Users press a hand-held rubber hardness gauge onto the sample by its cap. They unscrew the cap by hand when the gauge goes into a test stand. Heights are from the stem collar that it seats on.

- The collar is 9 mm across. An M7 x 0.5 stub rises 8.5 mm from it, plain over the lowest 1 mm.
- A moving screw head inside the stub comes within 2.4 mm of its open top. The cap must never touch it, or the reading is false.
- The push is up to 12.5 N, straight down, and must pass into the collar.
- The bezel, 62 mm across, stands 8.5 mm in front of the stem's axis. Its top is at +2.2 mm, and fingers need room above it.
- The cap may reach +35 mm.
- It is handled daily, in talc and rubber dust.
- Output is 8,000 a year.

The push has to reach the collar without touching the spindle's screw. The cap is therefore a sleeve that lands on the collar, with a closed hole over the stub. The thread is 10 mm deep against a stub of 8.5 mm, so the cap seats before the thread ends. The hole runs 5 mm further, which gives the tap room and keeps the cap's inside far from the screw head.

The sleeve is 9 mm across, flush with the collar, with a 1 mm wall outside the thread. It bears on 25 mm², so 12.5 N gives 0.5 N/mm².

The head is 15 mm across and 5.5 mm high. It begins 14.7 mm above the collar, 12.5 mm above the bezel's top, so fingertips can get round it. Forty straight grooves give grip for unscrewing.

I turn it from straight-knurled C360 brass rod, so the head needs no separate knurling. Chrome keeps the brass from tarnishing in the hand.

The part in CadQuery (millimetres):

```python
"""Cap. A knurled head on a sleeve, which seats on the stem's collar and stays clear of the spindle."""

import cadquery as cq

HEIGHT, DIAL_Z = 115, 66
EDGE, KNURL_DEPTH = 0.3, 0.3
FINE_PITCH = 0.5
SEAT_R = 26.8
STEM_D, CAP_D, CAP_H, CAP_RIBS = 9, 15, 5.5, 40
MOUNT_THREAD = 7
CAP_THREAD_L = 10
CAP_HOLE_L = 15
STEM_L = 2
UPPER_SEAT_Z = DIAL_Z + SEAT_R
CAP_Z = UPPER_SEAT_Z + STEM_L
CAP_L = HEIGHT - CAP_Z


def half_section(*corners):
    """The wire to revolve about z, through corners (diameter, z)."""
    return cq.Workplane("XZ").polyline([(d / 2, z) for d, z in corners]).close()


def knurl(d, ribs, low, high, depth=KNURL_DEPTH):
    """The grooves of a straight knurl."""
    return (
        cq.Workplane("XY", origin=(0, 0, low))
        .polarArray(d / 2, 180 / ribs, 360, ribs)
        .polygon(4, 2 * depth)
        .extrude(high - low)
    )


core, head = MOUNT_THREAD - FINE_PITCH, CAP_L - CAP_H
cap = half_section(
    (MOUNT_THREAD, 0), (STEM_D, 0), (STEM_D, head),
    (CAP_D - 2 * EDGE, head), (CAP_D, head + EDGE),
    (CAP_D, CAP_L - EDGE), (CAP_D - 2 * EDGE, CAP_L), (0, CAP_L),
    (0, CAP_HOLE_L + 0.3 * core), (core, CAP_HOLE_L), (core, CAP_THREAD_L), (MOUNT_THREAD, CAP_THREAD_L),
).revolve(360, (0, 0, 0), (0, 1, 0))

result = cap.cut(knurl(CAP_D, CAP_RIBS, head, CAP_L))
```
